- Rear half of a toy robot's head, which a child turns 30° each way on the torso.
- Datum: neck axis x = y = 0, y backward, z up from the floor. The halves meet at y = 0.
- Front half: a boss at x = 0, z = 312.3 with a spigot 4.6 mm across and 1.2 high, for a 2.6 × 8 tapping screw from behind; pins of 2.4 mm, 2.5 long, at x = ±12.5, z = 292.
- Torso deck: z 272.6 to 275.5, bore 22.5 mm. A rubber ring of 20 × 1.5 mm at z = 274 gives the friction.
- Stop ribs under the deck, with inner faces at x = ±10.35, from y = 10 backward, z 271 to 275.
- Left ear piece: a tab 3.5 mm thick, centred on y = 0, x 17.5 to 21.5, z 296.9 to 301.5. It is glued to the front half.
- A hood stands behind y = 21 up to z = 296; the head must clear it at every angle.
- Yearly need: 100,000.

This half carries half the neck bearing, the stop and the screw head. I mould it in ABS with 1.7 mm walls and pull it straight back, along the screw.

The neck is half of a turned form: a 20 mm groove for the ring between lands of 22.2 mm, which run in the 22.5 mm bore. A 26 mm flange below the deck keeps the head from being pulled out. When the torso closes round the neck, the deck is trapped between flange and throat.

A lug 6 mm wide reaches 15.5 mm back under the deck. At 30° its corner stands at 15.5 × sin 30° + 3 × cos 30° = 10.35 mm, where the ribs are.

The screw sits in a 5.5 mm well with a floor 3.2 mm from the seam, so 4.8 mm of the screw passes the seam; with the 1.2 mm in the spigot, 6 mm stands in the front boss. Bored posts take the two pins, and a notch in the left ear takes half the tab. The notch is open outward, so only the glue to the front half keeps the ear piece from being pulled off. Up to z = 296 the nape stays within 21 mm of the neck axis, so it clears the hood at every angle.

CAD program (build123d, mm):

```python
"""Head back."""

import functools
import math
from collections import namedtuple
from build123d import *

DRAFT, LEAN, RIB_DRAFT = 1.5, 2.5, 0.6  # degrees: end faces, side walls, ribs and bosses
PILOT_D = 2.15
CLEAR_D = 2.9
BOSS_D = 5.0
WELL_D = 5.5
WELL_WALL = 1.3
SPIGOT_D, SPIGOT_H, WELL_FLOOR = 4.6, 1.2, 3.2
DOWEL_D, DOWEL_H = 2.4, 2.5  # moulded locating pins
NECK_Z = 275.5
RING_D = 20
HEAD_SCREW, HEAD_DOWELS, SENSOR_Z = (0, 312.3), [(-12.5, 292), (12.5, 292)], 302
SENSOR_TAB, SENSOR_TAB_Z = 1.8, (296.8, 301.6)  # the notch for the left ear piece's tab: half its thickness, and its z from and to
FRONT, BACK, LEFT, RIGHT, UP, DOWN = (Vector(v) for v in ((0, -1, 0), (0, 1, 0), (1, 0, 0), (-1, 0, 0), (0, 0, 1), (0, 0, -1)))
Half = namedtuple("Half", "way skin room openings pegs base", defaults=((), (), 0))  # outer body, its hollow, holes from within, pins past the parting


def tan(degrees):
    return math.tan(math.radians(degrees))


def polar(centre, radius, degrees):
    return centre[0] + radius * math.cos(math.radians(degrees)), centre[1] + radius * math.sin(math.radians(degrees))


def spot(way, u, v, w):
    return Vector(way.X * w, u, v) if way.X else Vector(u, way.Y * w, v) if way.Y else Vector(u, v, way.Z * w)


def both(side, centre=0):
    """A symmetric outline from its one side."""
    return [(centre + u, v) for u, v in side] + [(centre - u, v) for u, v in side[::-1] if u]


def flipped(outline):
    return [(-u, v) for u, v in outline]


def oblong(u0, u1, v0, v1):
    return [(u0, v0), (u1, v0), (u1, v1), (u0, v1)]


def stroke(a, b, width):
    way = math.degrees(math.atan2(b[1] - a[1], b[0] - a[0]))
    return [polar(p, width / 2, way + turn) for p, turn in ((a, -90), (b, -90), (b, 90), (a, 90))]


def slope(w, u=0, per_u=0, v=0, per_v=0):
    """A slanted level: w at (u, v)."""
    return lambda a, b: w + (a - u) * per_u + (b - v) * per_v


def inset(outline, by):
    sense = math.copysign(1, sum(a[0] * b[1] - a[1] * b[0] for a, b in zip(outline, outline[1:] + outline[:1])))
    normals = [(sense * (a[1] - b[1]) / math.dist(a, b), sense * (b[0] - a[0]) / math.dist(a, b)) for a, b in zip(outline, outline[1:] + outline[:1])]
    return [tuple(p[k] + by * (m[k] + n[k]) / (1 + m[0] * n[0] + m[1] * n[1]) for k in (0, 1)) for p, m, n in zip(outline, normals[-1:] + normals, normals)]


def blends(lengths, radii):
    """A polygon as straights and rounded corners; each point is (side, share of that side)."""
    count, shares, out = len(lengths), [], []
    for k, length in enumerate(lengths):
        a, b = (min(r / length, 1) for r in (radii[k], radii[(k + 1) % len(radii)]))
        shares.append((a / (a + b),) * 2 if a + b > 0.85 else (a, 1 - b))
    for k, (a, b) in enumerate(shares):
        if radii[k]:
            out.append([((k - 1) % count, shares[k - 1][1]), (k, 0), (k, a)])
        if b > a:
            out.append([(k, a), (k, b)])
    return out


def hull(net, across, along, seam=False):
    """The solid round a cage of rows of points, its corners blended; with seam, the rows are open toward a flat parting."""
    count = len(net[0])
    columns = (0, count - 1) if seam else range(count)
    us = blends([sum((row[(j + 1) % count] - row[j]).length for row in net) / len(net) for j in range(count - seam)], across)
    vs = blends([sum((b[j] - a[j]).length for j in columns) / len(columns) for a, b in zip(net, net[1:])], along)

    @functools.cache
    def at(v, u):
        a, b = (row[u[0]] * (1 - u[1]) + row[(u[0] + 1) % count] * u[1] for row in net[v[0]:v[0] + 2])
        return a * (1 - v[1]) + b * v[1]

    def edge(points):
        return Edge.make_line(*points) if len(points) == 2 else Edge.make_bezier(*points)

    faces = []
    for sv in vs:
        for su in us:
            p = [[at(v, u) for u in su] for v in sv]
            flat = len(su) == len(sv) == 2 and abs((p[0][1] - p[0][0]).cross(p[1][0] - p[0][0]).normalized().dot(p[1][1] - p[0][0])) < 1e-8
            faces.append(Face(Wire.make_polygon(p[0] + p[1][::-1])) if flat else Face.make_bezier_surface(p))
    ends = [[edge([at(v, us[0][0]), at(v, us[-1][-1])])] if seam else [] for v in (vs[0][0], vs[-1][-1])]
    faces += [Face(Wire([edge([at(v, u) for u in su]) for su in us] + end)) for v, end in zip((vs[0][0], vs[-1][-1]), ends)]
    if seam:
        faces.append(Face(Wire([edge([at(v, u) for v in sv]) for u in (us[0][0], us[-1][-1]) for sv in vs] + ends[0] + ends[1])))
    return Solid(Shell(faces))


def hollowed(rows, wall):
    """The rows of the room inside a body."""
    curves = [[(r[0], sign * r[k]) for r in rows] for k, sign in ((1, -1), (2, 1), (3, 1))]

    def reach(curve, v):
        v = min(max(v, curve[0][0]), curve[-1][0])
        return next(a[1] + (b[1] - a[1]) * (v - a[0]) / (b[0] - a[0]) for a, b in zip(curve, curve[1:]) if v <= b[0])

    out = []
    for k, r in enumerate(rows):
        if 0 < k < len(rows) - 1:
            angles = [[math.atan2(c[i + 1][1] - c[i][1], c[i + 1][0] - c[i][0]) for i in (k - 1, k)] for c in curves]
            v = r[0] + max((wall * math.sin((a + b) / 2) / math.cos((a - b) / 2) for a, b in angles), key=abs)
            if not out[-1][0] + 0.3 < v < rows[-1][0] - wall - 0.3:
                continue
        else:
            v = r[0] + (-wall if k else wall)
        u0, u1, depth = (min(reach(c, v + wall * math.sin(t / 8)) - wall * math.cos(t / 8) for t in range(-12, 13)) for c in curves)
        cuts = [tuple(max(min(c - wall / 2, most), 0.4) for c in pair) for pair, most in ((r[4], (u0 + u1) * 0.9 - min(r[4]) * 0.9 if r[4][0] != r[4][1] else (u0 + u1) * 0.45), (r[5], depth * 0.85))]
        out.append((v, -u0, u1, depth, *cuts, r[6]))
    return out


def swell(way, rows, corners=(2, 2), wall=0, ends=(DRAFT, DRAFT)):
    """Half a body through rows (v, u0, u1, depth, corner cut across, corner cut in depth, blend); a cut may be a pair. With wall: the room inside."""
    rows = [(*r[:4], *(c if isinstance(c, tuple) else (c, c) for c in r[4:6]), r[6] if len(r) > 6 else 0) for r in rows]
    rows, net = hollowed(rows, wall) if wall else rows, []
    for k, (v, u0, u1, depth, cu, cw, _) in enumerate(rows):
        rise = tan(ends[0]) if k == 0 else -tan(ends[1]) if k == len(rows) - 1 else 0
        side = [(depth - c) * tan(LEAN) for c in cw]
        line = [(u0, -1 if wall else 0), (u0 + side[0], depth - cw[0]), (u0 + side[0] + cu[0], depth), (u1 - side[1] - cu[1], depth), (u1 - side[1], depth - cw[1]), (u1, -1 if wall else 0)]
        if line[3][0] - line[2][0] < 0.4:
            squeeze = (line[4][0] - line[1][0] - 0.4) / sum(cu)
            line[2:4] = (line[1][0] + cu[0] * squeeze, depth), (line[4][0] - cu[1] * squeeze, depth)
        net.append([spot(way, u, v + rise * w, w) for u, w in line])
    return hull(net, [0, *corners, *corners[::-1], 0], [0, *(r[6] for r in rows[1:-1]), 0], seam=True)


def centred(rows, centre=0):
    """Rows (v, half width, ...) of a symmetric body."""
    return [(r[0], centre - r[1], centre + r[1], *r[2:]) for r in rows]


def stack(way, levels, corner=0, edge=0, wall=0, draft=DRAFT):
    """A body through levels (w, outline, blend) along the pull; a number for an outline sets the last one in by so much. With wall: the room inside."""
    net, blend, drop = [], [], 0
    for k, (w, shape, *r) in enumerate(levels):
        outline = shape if isinstance(shape, list) else inset(outline, shape)
        level = w if callable(w) else slope(w)
        height = sum(level(*p) for p in outline) / len(outline)
        foot = height if k == 0 else foot
        drop = 0 if not wall else wall if k else 1
        points = inset(outline, 0.9 * wall + (height - foot) * tan(draft))
        net.append([spot(way, *p, level(*p) - drop) for p in points])
        blend.append(r[0] if r else 0)
    if edge and not wall:
        net.append([spot(way, *p, level(*p)) for p in inset(points, edge)])
        blend[-1:] = edge * 1.5, 0
    return hull(net, list(corner) if isinstance(corner, (list, tuple)) else [corner] * len(outline), blend)


def slab(way, outline, w0, w1, corner=0, edge=0, draft=DRAFT):
    return stack(way, [(w0, outline), (w1, 0)], corner, edge, draft=draft)


def post(way, at, d, w0, w1, draft=0):
    """A round along the pull, of diameter d at w0; it narrows toward w1 by the draft."""
    plane = Plane(spot(way, *at, w0), z_dir=way * math.copysign(1, w1 - w0))
    return Solid.make_cone(d / 2, d / 2 - abs(w1 - w0) * tan(draft), abs(w1 - w0), plane) if draft else Solid.make_cylinder(d / 2, abs(w1 - w0), plane)


def turned(way, at, profile):
    """A round along the pull from its profile of (radius, w)."""
    face = Face(Wire.make_polygon([spot(way, at[0] + r, at[1], w) for r, w in profile]))
    return Solid.revolve(face, 360, Axis(spot(way, *at, 0), way))


def stud(way, at, d, w0, w1, edge=0.6):
    """A button with a rounded edge."""
    r, point = d / 2, lambda a, w: spot(way, at[0] + a, at[1], w)
    line = Wire.make_polygon([point(r - edge, w1), point(0, w1), point(0, w0), point(r + (w1 - w0) * tan(DRAFT), w0), point(r, w1 - edge)], close=False)
    arc = Edge.make_three_point_arc(point(r, w1 - edge), point(r - 0.3 * edge, w1 - 0.3 * edge), point(r - edge, w1))
    return Solid.revolve(Face(Wire([*line.edges(), arc])), 360, Axis(point(0, 0), way))


def lathed(way, axis, at, profile):
    """The half on that side of a round whose axis lies in the parting; profile: (radius, place along the axis)."""
    centre, out = spot(way, *at, 0), axis.cross(way)
    face = Face(Wire.make_polygon([centre + out * r + axis * t for r, t in profile]))
    return Solid.revolve(face, -180, Axis(centre, axis))


def seat(way, at, d, axis, t0, t1):
    """A half-round notch across the parting."""
    return Solid.make_cylinder(d / 2, t1 - t0, Plane(spot(way, *at, 0) + axis * t0, x_dir=way * -1, z_dir=axis))


def raised(body, way, outlines, height, w0, corner=0.6):
    """Plates that follow the body's skin."""
    lifted = body.translate(way * height)
    return [s for o in outlines for s in (slab(way, o, w0, 70, corner, draft=0) & lifted).solids()]


def sunk(body, way, outlines, depth, w0, corner=0):
    """Cutters for recesses that follow the body's skin."""
    lowered = body.translate(way * -depth)
    return [s for o in outlines for s in (slab(way, o, w0, 70, corner, draft=0) - lowered).solids()]


def bosses(way, places, pilot=PILOT_D):
    """Screw bosses, cored down to the wall."""
    return [turned(way, p, [(pilot / 2 + 0.03, -2), (BOSS_D / 2, -2), (BOSS_D / 2 + 0.43, 40), (pilot / 2 - 0.4, 40)]) for p in places]


def spigots(way, places, pilot=PILOT_D):
    return [turned(way, p, [(pilot / 2 + 0.04, 0.5), (pilot / 2 + 0.06, -SPIGOT_H), (SPIGOT_D / 2 - 0.25, -SPIGOT_H), (SPIGOT_D / 2, 0.25 - SPIGOT_H), (SPIGOT_D / 2, 0.5)]) for p in places]


def wells(way, places, floor=WELL_FLOOR):
    return [post(way, p, WELL_D, floor, 45, -RIB_DRAFT) for p in places]


def well_walls(way, places):
    return [post(way, p, WELL_D + 2 * WELL_WALL, -2, 45, -RIB_DRAFT) for p in places]


def screw_holes(way, places, floor=WELL_FLOOR, clear=CLEAR_D):
    """A socket for the spigot, and the hole for the shank."""
    r = SPIGOT_D / 2 + 0.08
    return [turned(way, p, [(0, -0.5), (r, -0.5), (r, SPIGOT_H), (clear / 2, SPIGOT_H), (clear / 2, floor + 0.2), (0, floor + 0.2)]) for p in places]


def dowel_posts(way, places, bored):
    return [turned(way, p, [(DOWEL_D / 2 + 0.09, -2), (2.3, -2), (2.7, 36), (DOWEL_D / 2 - 0.3, 36)]) if bored else post(way, p, DOWEL_D + 0.6, -2, 36, -RIB_DRAFT) for p in places]


def dowels(way, places):
    return [turned(way, p, [(0, 0.5), (0, -DOWEL_H), (DOWEL_D / 2 - 0.3, -DOWEL_H), (DOWEL_D / 2, 0.3 - DOWEL_H), (DOWEL_D / 2, 0.5)]) for p in places]


def cut(shapes):
    add(shapes, mode=Mode.SUBTRACT)


@functools.cache
def moulded(form, *args):
    """The piece from its outer body, hollow, openings and pins."""
    half = form(*args)
    with BuildPart() as piece:
        add(half.skin)
        cut([*half.room.solids(), *half.openings])
        if half.pegs:
            add(list(half.pegs))
    return piece.part.clean()


def side_of(rows, way):
    return centred([(z, half, *(front if way == FRONT else back), blend) for z, half, blend, front, back in rows])


def pair(solid):
    return [solid, solid.mirror(Plane.YZ)]


NECK_LUG = 3, 15.5  # half width, reach
SKULL = [(283, 9, 0, (17, 4, 6), (13, 4, 5)), (287, 13, 2, (19.5, 8, 8), (17.5, 6, 6)), (301, 13, 0, (20.5, 9, 7), (19, 6, 6)), (313, 13.3, 4, (17.2, 4, 4), (17.2, 4, 4)),
         (318.3, 13, 1, (10, 2, 2), (10.5, 2, 2)), (320.3, 8, 2, (6, 2, 1.5), (6.5, 2, 1.5)), (321, 3.5, 0, (3.5, 1.2, 1), (4, 1.2, 1))]
HELMET = [(285.5, 16.5, 0, (11, 3, 3), (13, 5, 5)), (303, 18, 5, (14.5, 3, 3), (17, 5, 5)), (311.5, 17.6, 4, (10, 2, 2), (13, 3, 3)), (314, 15.5, 0, (3.5, 1.5, 1), (5, 1.5, 1))]
EARS = [(288, 19, 0, (5, 1, 1), (6, 1, 1)), (297, 20.6, 6, (11, 1.5, 2), (12, 1.5, 2)), (306, 20.5, 4, (8.5, 1.5, 2), (9.5, 1.5, 2)), (309, 19, 0, (3, 1, 1), (3.5, 1, 1))]
NAPE = centred([(287.5, 14.5, 18.3, 7, 5), (304, 17.2, 20, 8, 5, 3), (307.5, 16, 18.9, 7, 4.5)])
BROW = centred([(301.5, 4, 23.3, 1.5, 2), (304.5, 10.8, 23.5, 6.5, 6), (307, 11.5, 22.5, 6, 4.5), (315.5, 12.4, 14, 3, 3)])


def head_bodies(way, wall=0):
    return [swell(way, side_of(rows, way), corners, wall) for rows, corners in ((SKULL, (2, 3)), (HELMET, (2, 2)), (EARS, (1, 1)))] + ([swell(way, NAPE, (2, 3), wall)] if way == BACK else [])


@functools.cache
def head_half(way):
    way, groove = Vector(way), RING_D / 2
    neck = [(0, -5.3), (13, -4.6), (13, -3.4), (11.1, -3.25), (11.1, -2.6), (groove, -2.5), (groove, -0.5), (11.1, -0.4), (11.1, 0.2), (17, 0.7), (16.5, 3), (13.5, 8), (12, 11), (0, 11.7)]
    bodies = skull, *_ = head_bodies(way)
    with BuildPart() as skin:
        add([*bodies, throat := lathed(way, UP, (0, NECK_Z), neck)])
        add(raised(throat, way, [stroke((s * x, NECK_Z + 1), (s * x * 0.75, NECK_Z + 8), 1.2) for x in (2.5, 7.5, 12) for s in (-1, 1)], 0.7, 5, 0))  # tendons
        add([lathed(way, RIGHT, (0, SENSOR_Z - 1), [(0, 19.3), (5, 19.3), (4.7, 21.2), (0, 21.35)]), slab(way, oblong(-22, -20, SENSOR_Z - 5, SENSOR_Z + 3), 0, 1.2, 0.6)])  # ear disc and its ridge
        if way == FRONT:
            add([brow := swell(way, BROW, (1, 1.5)), *pair(guard := slab(way, [(11.8, 287.5), (16, 288), (16.6, 301), (12.6, 304)], 5, 16, 0.8))])
            add([s for z in range(290, 302, 2) for s in pair(slab(way, oblong(13, 15.3, z - 0.5, z + 0.5), 15, 16.5))])  # cheek ladders
            add(raised(skull, way, [both([(3.5, 287.3), (7, 287.8), (10.3, 299.8), (4.5, 297.6)])], 0.7, 8, 0))  # mask
            add(raised(skull, way, [both([(3, 288.5), (4.3, 294.6)]), both([(4.3, 295.3), (4.4, 297.3)])], 1.6, 8, 0) + raised(skull, way, [oblong(-2.5, 2.5, 283.6, 287.6)], 2.2, 8, 0))  # mouth plate, chin
            add(stack(way, [(15, both([(4.3, 305), (2.4, 314)])), (slope(25, v=306, per_v=-0.55), 0.8)], 0.5))  # crest
            add(stud(way, (0, 308), 2, 22, 24.6, 0.4))
            add(raised(brow, way, [stroke((s * 5, 304.2), (s * 8, 307.2), 1) for s in (-1, 1)], 0.6, 12, 0))
            cut(sunk(brow, way, [oblong(s * 6.3, s * 8, 310, 312.5) for s in (-1, 1)], 0.6, 10))
        else:
            add(raised(bodies[-1], way, [oblong(-1.2, 1.2, 294, 303), *[f(stroke((9, 301), (12.5, 304), 1.2)) for f in (list, flipped)]], 0.7, 8, 0))  # ribs of the nape
            cut(sunk(bodies[-1], way, [f(oblong(2.5, 7, 298, 299.4)) for f in (list, flipped)], 0.6, 12))  # and its vents
            add(slab(way, oblong(-NECK_LUG[0], NECK_LUG[0], NECK_Z - 4.5, NECK_Z - 3.3), 11, NECK_LUG[1], draft=0.6))  # stop lug
            cut(wells(way, [HEAD_SCREW]))
    with BuildPart() as room:  # the hollow, with its ribs and bosses
        add([*head_bodies(way, 1.7), seat(way, (0, NECK_Z), RING_D - 3.4, UP, -6, 13), lathed(way, UP, (0, NECK_Z), [(0, 1.6), (14.6, 2.5), (11.6, 7.4), (10, 10), (0, 10.7)])])
        cut((bosses if way == FRONT else well_walls)(way, [HEAD_SCREW]) + dowel_posts(way, HEAD_DOWELS, way == BACK))
    openings = [seat(way, (0, NECK_Z), RING_D - 3.4, UP, -6, -2), slab(way, oblong(17, 22.5, *SENSOR_TAB_Z), -1, SENSOR_TAB, draft=0)]
    if way == FRONT:
        return Half(way, skin.part, room.part, [*openings, slab(way, both([(4, 298.4), (9, 300.2), (9, 301.5), (4, 300.9)]), 12, 22.5, draft=0.6)], spigots(way, [HEAD_SCREW]) + dowels(way, HEAD_DOWELS))
    return Half(way, skin.part, room.part, openings + screw_holes(way, [HEAD_SCREW]))


result = moulded(head_half, BACK)
```
